Roof and side walls of an oven chamber at up to 250 °C, in steam and detergent. Inside, the chamber is 700 mm wide, 527 mm high and 738.5 mm deep from front frame to back plate; a pressed floor with a 14 mm rim closes it below. Measured back from the frame and up from the floor, the left wall passes a 22 mm fan shaft at (368.5, 263) and four 16 mm rack pegs at 128.5 and 628.5 back, 131 and 471 up, whose load goes to posts behind. Six M14 heater stems lie behind the shaft on radii of 190, 210 and 230 mm, at 22, 32 and 42° above and below its level. Three more M14 stems pass this wall and three the roof, with a 50 mm air pipe. The right wall has no holes: its four rack pegs stand on 80 mm plates welded to its inside. Corners must be easy to wipe. We build 800 a year.

One sheet for roof and walls leaves no seam at the top corners, where grease would collect. It is 304 stainless, 1.2 mm thick, laser cut flat with all its holes and then folded over a round-nosed punch, which gives the two upper edges an 8 mm inside cove. The walls end 14 mm above the floor, on the rim of the floor pan, so that seam is a straight weld clear of the corner.

The left wall can be thin because posts behind it take the rack's moment. On the right the pegs are much shorter, and their plates spread the load over the sheet. M14 stems get 14.5 mm holes, the pegs 16.5 mm and the air pipe 50.3 mm. The shaft hole is 26 mm, 2 mm clear all round.

The model, in CadQuery:

```python
"""Liner roof.

x runs back from the frame's front face, and the chamber starts at x = 1.5.
Its floor is at z = 845, its right wall at y = 55 and its left wall at y = 755.
"""

from math import cos, radians, sin
import cadquery as cq

LINER_T = 1.2
SKIN = 1.5
ROOM_X, ROOM_Y, ROOM_Z = 740, (55, 755), (845, 1372)
MOUTH_Y = (80, 640)
MOUTH_Z = (855, 1362)
COVE = 8
FLOOR_RIM = 14
LEVELS = 7
LEVEL_PITCH = 68
LEVEL_Z = 925
RACK_X = (130, 630)
POST_PIN = 16
FAN_X = 370
FAN_Z = 1108
SHAFT_D = 22
HEATERS = ((190, 22), (210, 32), (230, 42))  # ring radius, angle of the two legs
GLAND_D = 14
WATER_R = 300
QUIVER_AT = (50, 1050)
PIPE_D = 50
INLET_AT = (FAN_X, 648)
MOUTH = (sum(MOUTH_Y) / 2, sum(MOUTH_Z) / 2)
PEG_Z = [LEVEL_Z + k * LEVEL_PITCH for k in (0.75, LEVELS - 1.25)]
PEGS = [(x, z) for x in RACK_X for z in PEG_Z]
HEATER_LEGS = [(r * cos(radians(a)), s * r * sin(radians(a))) for r, a in HEATERS for s in (1, -1)]
SENSOR_ON_WALL, BULB_ON_WALL, WATER_ON_WALL = (310, 90), (215, -140), (WATER_R, 0)
WALL_GLANDS = [(FAN_X + u, FAN_Z + v) for u, v in (*HEATER_LEGS, SENSOR_ON_WALL, BULB_ON_WALL, WATER_ON_WALL)]
ROOF_GLANDS = [(110, MOUTH[0]), (FAN_X, MOUTH[0]), (QUIVER_AT[0], ROOM_Y[0] + 30)]  # lamp, wash nozzle, core probe's cable


def block(lo, hi):
    size = [b - a for a, b in zip(lo, hi)]
    return cq.Workplane("XY", origin=lo).box(*size, centered=False)


def holes(plane, points, d, reach=9):
    return plane.pushPoints(points).circle(d / 2).extrude(reach, both=True)


def room(grow):
    """The chamber with its coved edges, larger by grow."""
    return (
        block(
            (SKIN, ROOM_Y[0] - grow, ROOM_Z[0] - grow),
            (ROOM_X, ROOM_Y[1] + grow, ROOM_Z[1] + grow),
        )
        .edges("|X")
        .fillet(COVE + grow)
    )


wall = cq.Workplane("XZ", origin=(0, ROOM_Y[1], 0))  # the fan wall
roof = cq.Workplane("XY", origin=(0, 0, ROOM_Z[1]))

result = (
    room(LINER_T)
    .cut(room(0))
    .cut(block((0, 0, ROOM_Z[0] - 50), (ROOM_X + 50, ROOM_Y[1] + 50, ROOM_Z[0] + FLOOR_RIM)))
    .cut(holes(wall, WALL_GLANDS, GLAND_D + 0.5))
    .cut(holes(roof, ROOF_GLANDS, GLAND_D + 0.5))
    .cut(holes(wall, [(FAN_X, FAN_Z)], SHAFT_D + 4))
    .cut(holes(wall, PEGS, POST_PIN + 0.5))
    .cut(holes(roof, [INLET_AT], PIPE_D + 0.3))
)
```
